On top of a lifting column, a stepper motor must sit in line with the ball screw that it drives through a coupling. Datum is the screw's axis at the level of the column's top end. The column is an upright plate from x = -26 to -16 and y = -34 to 66, with M5 threads in its end at x = -21, y = -28, 32 and 58. The motor stands above, shaft down: 42.3 mm square, a 22 mm pilot 2 mm high, and four M3 threads 4.5 mm deep on a 31 mm square. It weighs 0.5 kg and gives 0.4 N m. The shaft reaches 24 mm below its face, and the coupling's top is 2 mm below datum. A rail block's grease nipple at x = 5.5, y = 48 must be reached from above. Forty are made a year.

The coupling forgives little, so the motor is centred on the plate by its pilot in a 22.1 mm bore, with a small lead-in. The rest follows from the motor's face and the column's end: a 6061 plate 47 x 100 x 10 mm, flush with the column at the back and both sides. With 10 mm of plate, 14 mm of shaft stands out below, and 12 mm of it enters the coupling.

The motor's threads are open downward, so its screws come from below. Their heads are sunk 3.5 mm, because two of them reach over the column's end and would hold the plate off it, and leave 6.5 mm of metal under them. The column then covers these two, so the motor is screwed to the plate before the plate goes onto the column. An M3 x 10 screw then enters the motor by 3.5 mm and cannot bottom in the 4.5 mm thread.

Three 5.5 mm holes take the M5 bolts into the column, beside the motor's body, so a key reaches them with the motor in place. They let the plate shift by 0.25 mm each way, too much for this coupling. The coupling cannot draw it into line, for it yields sideways, and on loose bolts the plate would tip, as the motor's weight hangs 16 mm in front of the column. So the bolts are first nipped, until the plate lies flat but can still be tapped sideways. It is tapped until the coupling, with both its clamps open, slides and turns freely on the motor's shaft and the screw's end. Then the bolts are tightened, and the coupling is clamped last. A 9 mm hole over the nipple lets a grease gun through. It is milled in two clampings, one for each face, and anodised black.

CAD program (CadQuery, mm):

```python
"""Z motor plate. The origin is on the screw's axis at the column's foot, 562 below the brief's datum."""

import cadquery as cq

CLEAR = {3: 3.4, 4: 4.5, 5: 5.5, 6: 6.6}
SINK = {3: 6.5, 4: 8, 5: 9.5}  # counterbores for ISO 4762 heads
LEAD_IN, PILOT_PLAY = 0.5, 0.1
SEAT = {"motor": 6.5, "block": 8, "nut block": 5, "head plate": 4.5, "gusset": 5}  # metal under sunk heads
NIPPLE_H = 21.5  # a block's grease nipple, above the rail's seat
NEMA17 = dict(side=42.3, holes=31, pilot=22, boss=2, shaft=5, out=24, front=14, stack=18, rear=8, rotor=26)
SPINE_X, SPINE_Y, SPINE_L = (-26, -16), (-34, 66), 562
Z_RAIL_Y = 48
GREASE_D = 9  # way for a grease gun to the rail block's nipple
HOUSING_X = 21
TOP_T, TOP_SCREWS_Y = 10, (-28, 32, 58)

SPINE_MID = sum(SPINE_X) / 2
TOP_BOLTS = [(SPINE_MID, y) for y in TOP_SCREWS_Y]
BLOCK_GREASE = (SPINE_X[1] + NIPPLE_H, Z_RAIL_Y)
PILOT_D = NEMA17["pilot"] + PILOT_PLAY

# NEMA 17 face
plate = (
    cq.Workplane("XY", origin=(SPINE_X[0], SPINE_Y[0], SPINE_L))
    .box(HOUSING_X - SPINE_X[0], SPINE_Y[1] - SPINE_Y[0], TOP_T, centered=False)
    .edges("|Z and >X")
    .fillet(3)
)
plate = (
    plate.faces(">Z")
    .workplane(origin=(0, 0, SPINE_L + TOP_T))
    .cskHole(PILOT_D, PILOT_D + 2 * LEAD_IN, 90)
)
plate = (
    plate.faces("<Z")
    .workplane(origin=(0, 0, SPINE_L))
    .rarray(NEMA17["holes"], NEMA17["holes"], 2, 2)
    .cboreHole(CLEAR[3], SINK[3], TOP_T - SEAT["motor"])
)
plate = (
    plate.faces(">Z")
    .workplane(origin=(0, 0, SPINE_L + TOP_T))
    .pushPoints(TOP_BOLTS)
    .hole(CLEAR[5])
)
plate = (
    plate.faces(">Z")
    .workplane(origin=(0, 0, SPINE_L + TOP_T))
    .pushPoints([BLOCK_GREASE])
    .hole(GREASE_D)
)

result = plate
```
